The gear turns the hollow wrist spindle of a robot arm. 50 a year.

- Datum: the rear face of the spindle's bearing; distances run rearward, in mm.
- Spindle: 25.98 diameter, with a key 4 wide and 8 long that stands 1.6 out of it, from 1.2 to 9.2.
- Bearing: its inner ring is 30 to about 34 in diameter and turns with the spindle. The outer ring and the wrist's housing stand still, flush with the datum face.
- A cap on the spindle presses from behind, with its end face at 10.
- Driving pinion: module 1, 17 teeth, 20°, centres 28.5 apart, teeth from 1.5 to 13.5.
- Torque on the spindle peaks at 8 Nm, at up to 15 rpm, in both directions.
- Greased, inside a sealed forearm.

Centres of 28.5 at module 1 make 57 teeth in all, so this gear has 40. At 8 Nm the teeth carry 8 / 0.020 = 400 N. Over a face 8 wide that bends them with about 400 / (8 × 1 × 0.39) = 128 MPa, which hardened 42CrMo4 takes easily. It is turned, broached, hobbed and hardened, and the bore is ground last to take out the distortion.

The gear is clamped between cap and bearing, so it must fill the 10 mm between them. The toothed part takes 8. The other 2 are a hub of 33 diameter, which touches only the turning inner ring and holds the teeth clear of the still housing.

The keyway runs right through, so it can be broached, and leaves about 3.9 of steel under the tooth roots. The teeth are thinned by 0.08 to give backlash.

The part in CadQuery (millimetres):

```python
"""Roll gear, about the z axis. The brief's datum lies at z = 208, and its distances run from there toward -z."""

import math
import cadquery as cq

LEAD = 0.5  # lead-in chamfer

wrist_floor = 208
roll_module = 1
roll_teeth = 40
gear_at = 198
gear_width = 8
spindle_key = (4, 8, 202.8)
bore_r = 26 / 2
hub_r = 33 / 2
tip_r = roll_module * (roll_teeth + 2) / 2
gear_end = gear_at + gear_width
roll_gear_profile = [
    (bore_r, gear_at + LEAD),
    (bore_r + LEAD, gear_at),
    (tip_r, gear_at),
    (tip_r, gear_end),
    (hub_r + 0.8, gear_end),
    (hub_r, gear_end + 0.8),
    (hub_r, wrist_floor),
    (bore_r + LEAD, wrist_floor),
    (bore_r, wrist_floor - LEAD),
]


def tooth_gaps(module, teeth, backlash, start, width):
    """The gaps of an involute gear at 20 degrees, a tooth standing on x."""
    pitch = module * teeth / 2
    pressure = math.radians(20)
    base, root, tip = pitch * math.cos(pressure), pitch - 1.25 * module, pitch + 1.25 * module

    def involute(r):
        angle = math.acos(min(base / r, 1))
        return math.tan(angle) - angle

    radii = [root + (tip - root) * k / 7 for k in range(8)]
    half = [math.pi / 2 / teeth + backlash / 2 / pitch - involute(pitch) + involute(r) for r in radii]
    lower, upper = [
        [(r * math.cos(a), side * r * math.sin(a)) for r, a in zip(radii, half)] for side in (-1, 1)
    ]
    gap = (
        cq.Workplane("XY", origin=(0, 0, start))
        .spline(lower)
        .lineTo(*upper[-1])
        .spline(upper[-2::-1], includeCurrent=True)
        .close()
        .extrude(width)
        .val()
    )
    return (
        cq.Workplane("XY")
        .polarArray(0, 180 / teeth, 360, teeth)
        .eachpoint(lambda loc: gap.moved(loc))
    )


def keyway_top(key, shaft_d):
    return shaft_d / 2 + 0.4 * key[0] + 0.3


keyway = (
    cq.Workplane("XY", origin=(0, 0, gear_at))
    .box(
        keyway_top(spindle_key, 2 * bore_r),
        spindle_key[0],
        wrist_floor - gear_at,
        centered=(False, True, False),
    )
    .edges("|Z")
    .fillet(LEAD)
)

result = (
    cq.Workplane("XZ")
    .polyline(roll_gear_profile)
    .close()
    .revolve(360, (0, 0, 0), (0, 1, 0))
    .cut(tooth_gaps(roll_module, roll_teeth, 0.08, gear_at, gear_width))
    .cut(keyway)
)
```
